This plate hangs a 2.9 kg servo in a robot's base and sets the tension of its belt. 1,500 a year, indoors in a closed housing.

Datum: motor axis; x toward the driven pulley, 80 mm away.
- Motor: 70 mm pilot, four M6 screws on a 90 mm circle at 45°, driven through its 8 mm flange from below.
- Four posts with M6 threads at (74.1, ±67.7) and (36.3, ±52.1).
- The motor must slide 8 mm forward to fit the belt and 1 mm back to tighten it.
- Belt pull up to 300 N.
- A 34 mm cable sleeve turns round (80, 0).
- Slid forward, the plate must drop through an opening bounded by a circle of radius 84 at (80, 0) and two of radius 10 at (-23, ±32), joined by tangents.
- M4 fixings for cable holders and earth at (59, 50), (71, 50), (14, 49) and (14, -49).

Sliding the whole motor avoids a separate tensioner. The plate therefore has four slots, 6.6 mm wide, that run 8 mm one way and 1 mm the other from the posts.

I choose 6.35 mm S235. The motor's M6 screws then find six turns of thread in the plate itself, and the belt's 300 N doesn't tilt it noticeably. The pilot hole is 70.2 mm.

The outline is drawn tightly round the outer posts and the two rear motor screws, so that it passes the opening when slid forward. The front edge is hollowed to a radius of 26 mm round the sleeve: 17 for the sleeve, 8 for the slide and 1 to spare. Laser cutting gives outline and slots in one go. Threads are drilled and tapped in a jig, and zinc plating leaves the earth screw a conducting face.

The part in build123d (millimetres):

```python
"""Base motor plate. Its slots tension the belt; its front is hollowed round the cable way."""

import math
from collections import namedtuple
from build123d import *

PLATE_SHEET = 6.35
CLEARANCE = {2.5: 2.9, 3: 3.4, 4: 4.5, 5: 5.5, 6: 6.6, 12: 13.5}
Servo = namedtuple("Servo", "side length flange pilot pcd screw screws shaft shaft_length key sockets")  # length: with brake and encoder; sockets: behind the flange
SERVO_750 = Servo(80, 125, 8, 70, 90, 6, 4, 19, 31, 6, 88)
BELT_SPAN = {1: 80, 4: 45, 5: 90}
TENSION = 1
BASE_SLACK = 8
PLATE_1_TOP = 138.5
POST_R, POST_ANGLES = 68, (95, 130, -130, -95)
EARTH_SCREW, BASE_TIE = (-66, -49), (-66, 49)
SLEEVE_1 = (22, 34, 212, 42)  # bore, outside, length under the collar, span of its two screws
TIE_HOLES = [(8, -6), (8, 6)]
FRONT, REAR, LEFT, RIGHT, UP, DOWN = (Vector(v) for v in ((1, 0, 0), (-1, 0, 0), (0, 1, 0), (0, -1, 0), (0, 0, 1), (0, 0, -1)))


def at_z(z, points):
    return [Vector(x, y, z) for x, y in points]


def polar(radius, angle):
    return radius * math.cos(math.radians(angle)), radius * math.sin(math.radians(angle))


def bolt_circle(diameter, count, start=0):
    return [polar(diameter / 2, start + 360 * k / count) for k in range(count)]


def hull(plane, circles, inset=0):
    """Arcs and their tangents round circles (u, v, radius), anticlockwise; a negative radius is hollow."""
    circles = [(Vector(u, v), r - inset) for u, v, r in circles]
    normals = []
    for (a, ra), (b, rb) in zip(circles, circles[1:] + circles[:1]):
        normals.append(math.degrees(math.atan2((b - a).Y, (b - a).X) - math.acos((ra - rb) / (b - a).length)))
    edges = []
    for k, (centre, r) in enumerate(circles):
        start, end = normals[k - 1], normals[k]
        sweep = (end - start) % 360 if r > 0 else -((start - end) % 360)
        arc = [centre + Vector(polar(r, start + sweep * part)) for part in (0, 0.5, 1)]
        following, radius = circles[(k + 1) % len(circles)]
        edges += [Edge.make_three_point_arc(*arc), Edge.make_line(arc[2], following + Vector(polar(radius, end)))]
    return plane * Wire(edges)


def on(plane, height, points):
    return [plane.from_local_coords((u, v, height)) for u, v in points]


def servo_holes(servo):
    return bolt_circle(servo.pcd, servo.screws, 45)


MOTOR_1 = Plane((-BELT_SPAN[1], 0, PLATE_1_TOP - PLATE_SHEET), x_dir=FRONT, z_dir=UP)
POSTS = [polar(POST_R, angle) for angle in POST_ANGLES]
COIL_SEAT = Plane((-15, 58, MOTOR_1.origin.Z), x_dir=RIGHT, z_dir=DOWN)


def holes(points, diameter):
    """Round holes for a sketch."""
    return [Face(Wire.make_circle(diameter / 2, Plane((x, y, 0)))) for x, y in points]


def slots(points, width, angle, slack):
    """The driven pulley lies at the angle."""
    return [Face(hull(Plane.XY, [(x + u, y + v, width / 2) for u, v in (polar(TENSION, angle), polar(-slack, angle))])) for x, y in points]


def flat(outline, cut_outs, thickness):
    with BuildPart() as plate:
        with BuildSketch():
            add(Face(outline))
            add(cut_outs, mode=Mode.SUBTRACT)
        extrude(amount=thickness)
    return plate.part


def base_plate_taps():
    """For the coil bracket, the earth screw and the tie mount, from the motor's axis."""
    return [(p.X + BELT_SPAN[1], p.Y) for p in on(COIL_SEAT, 0, TIE_HOLES) + at_z(0, [EARTH_SCREW, BASE_TIE])]


posts = [(x + BELT_SPAN[1], y) for x, y in POSTS]
rear = servo_holes(SERVO_750)[1:3]
outline = hull(Plane.XY, [(*posts[0], 10), *[(*p, 8) for p in rear], (*posts[-1], 10), (BELT_SPAN[1], 0, -SLEEVE_1[1] / 2 - BASE_SLACK - 1)])
cut_outs = holes([(0, 0)], SERVO_750.pilot + 0.2) + holes(servo_holes(SERVO_750), 6) + holes(base_plate_taps(), 4) + slots(posts, CLEARANCE[6], 0, BASE_SLACK)

result = flat(outline, cut_outs, PLATE_SHEET)
```
